Two chain idlers sit one behind the other on top of a stand, between a pair of these. Design the one piece; both sides are the same.

Datum: the front axle's centre, with heights from the top of the bracket that carries the pair. Both 5.9 mm axles lie 12.65 mm above the bracket, 82.55 mm apart. The bracket is 6.35 mm weldable steel, 28 mm deep, with its middle 39.8 mm behind the front axle. Inner faces of the pair are 13 mm apart.

A column cap lies 0.8 mm below the bracket's top, starting 64.7 mm behind the front axle, so nothing may hang lower than the bracket's top there.

The chain pulls with 87 N and turns a right angle at each idler, so each axle is loaded with 123 N, half of it on each side. The axles must line up across the pair. 800 pieces a year.

Both axles overhang the bracket, so the part is a small beam on edge: a 99.6 × 21 mm strip of 3.04 mm S235, laser-cut and welded along the bracket's top. Its straight lower edge keeps it above the column cap.

The worst section is at the bracket's rear edge, 28.7 mm from the rear axle. Half the axle's load is 43.5 N down and 43.5 N lengthwise, which bends the 223 mm³ section to about 6 MPa. Strength is ample.

Each end runs 8.5 mm past its axle, leaving 5.5 mm of metal beyond the 6 mm hole. The holes aren't lasered. They are drilled after welding, through both sides, because welding would pull holes made earlier out of line. The 6 mm size gives the axle 0.1 mm of play. Powder coat finishes the welded bracket, with the holes plugged: a coat of 0.06 mm a side would take 0.12 mm off their diameter, and the axles wouldn't go in.

The model, in FreeCAD:

```python
"""Cheek, drawn lying flat.

The origin is the middle of one face, with x to the rear and y up.
The front axle is at x = -41.275, y = 2.15, and the bracket's top at y = -10.5.
"""

import FreeCAD as App
import Part
from FreeCAD import Vector

PLATE_T = 6.35
ROD_L = 355
ROD_Z = 383
ROD_TOP = ROD_Z + ROD_L
CHAIN_P = 6.35
SPAN_LINKS, AXLE_Z = 13, 757
SPAN = SPAN_LINKS * CHAIN_P
CHEEK_T = 3.04
CHEEK_H = 21
CHEEK_END = 8.5
CHEEK_HOLE = 6
CHEEK_Z = ROD_TOP + PLATE_T
CHEEK_HOLES = [(s * SPAN / 2, AXLE_Z - CHEEK_Z - CHEEK_H / 2) for s in (-1, 1)]
width = SPAN + 2 * CHEEK_END
depth = CHEEK_H
thickness = CHEEK_T
radius = 2
holes = [(CHEEK_HOLE, CHEEK_HOLES)]

body = Part.makeBox(width, depth, thickness, Vector(-width / 2, -depth / 2, 0))
corners = [e for e in body.Edges if e.BoundBox.ZLength > thickness / 2]
body = body.makeFillet(radius, corners)

for d, places in holes:
    for x, y in places:
        body = body.cut(Part.makeCylinder(d / 2, thickness + 2, Vector(x, y, -1)))

result = body
Part.show(result)
```
